Tea envelopes in a wooden box stand on a floor panel, 5 N of them spread over it. The panel closes a space of 302 x 152 mm between four solid wooden walls. Each wall has a groove 4.2 mm wide and 3 mm deep to take its edge, and the grooves meet at the corners. The walls are glued up round the panel, and nothing may hold their joints open.

Three wooden strips are glued along its underside to guide drawers, so it has to stay flat. The air indoors varies from 30 to 70 % relative humidity. Plan for 20,000 a year.

Humidity decides the material. A solid spruce panel would swell across its 152 mm by about 0.25 % for each percent of moisture. Over a 7 % change that is 2.7 mm, and the grooves can't give that much. Plywood hardly moves, so I use a 4 mm sheet, which leaves 0.2 mm in the groove for glue.

The panel is 307 x 157 mm. It enters each groove by 2.5 mm and leaves 0.5 mm at the bottom, so the wall joints close before the panel is squeezed.

Strength is no issue: 5 N over a 152 mm span bends it with 5 x 152 / 8 = 95 N mm, or 0.12 MPa. It stays a plain rectangle from the panel saw, with no further cuts.

The part in FreeCAD (millimetres):

```python
"""Floor."""

import FreeCAD as App
import Part
from FreeCAD import Vector

WIDTH = 315
DEPTH = 165
BOARD = 6.5  # one planed thickness for walls, posts, sill and drawers
END_PLAY = 0.5  # at sawn ends that are hidden, so that the shoulders close first
GROOVE_DEPTH = 3
PANEL_T = 4  # plywood of floor and base
INNER_W = WIDTH - 2 * BOARD
INNER_D = DEPTH - 2 * BOARD
ENGAGE = GROOVE_DEPTH - END_PLAY  # how far tongues and panels enter their grooves
length = INNER_W + 2 * ENGAGE
width = INNER_D + 2 * ENGAGE
thickness = PANEL_T

result = Part.makeBox(length, width, thickness, Vector(-length / 2, -width / 2, 0))
Part.show(result)
```
